Behind the supply reel of a taping machine we want a shield that turns with it. It keeps loose tape off the bearing housing, and gives the operator a rim for winding slack back by hand. The smallest reel is 178 mm in diameter, and the shield's rim must not hide behind it.

The shield is held between a hub of 34 mm diameter behind it and a boss of 76 mm in front, both on a 12.7 mm spindle. The hub has three M4 threads on a 12 mm radius, 120° apart, and the screws come through the boss. The hub's front face is the datum. At one end of its adjustment the housing's face is only 3 mm behind that datum.

A hand may push the rim sideways with 20 N. Indoors, dry, bare hands. 120 a year.

A flat disc does both jobs, and lying on the hub's face it keeps the 3 mm to the housing. 180 mm brings its edge just past a 178 mm reel, where fingers find it.

I use 5052 sheet, 3.04 mm thick. The disc weighs about 0.2 kg, a third of a steel one, so it adds little for the tape to start and stop. A 20 N push toward the housing bends it over the hub's edge, 73 mm in from the rim. On a strip as wide as the hub that is 1,460 N mm and about 28 MPa, far below yield.

The outline, a 13 mm centre hole and three 4.5 mm screw holes are laser-cut in one go. The centre hole clears the spindle by 0.15 mm all round. Hub and boss sit on the spindle themselves, but their flat faces don't centre the disc, and its screw holes let it slip 0.25 mm. So the screws are tightened with the spindle through all three. Tumbling rounds the edge for bare hands, and anodising keeps it from marking them.

The model, in CadQuery:

```python
"""Supply disc. The hub's front face, the datum, is at z = -5; +z points along the spindle toward the boss."""

import cadquery as cq

CLEAR = {3: 3.4, 4: 4.5, 5: 5.5, 6: 6.6}

PLATE = 3.04
SUPPLY_DISC_Y = -5

result = (
    cq.Workplane("XY", origin=(0, 0, SUPPLY_DISC_Y))
    .circle(180 / 2)
    .circle(13 / 2)
    .polarArray(12, 60, 360, 3)
    .circle(CLEAR[4] / 2)
    .extrude(PLATE)
)
```
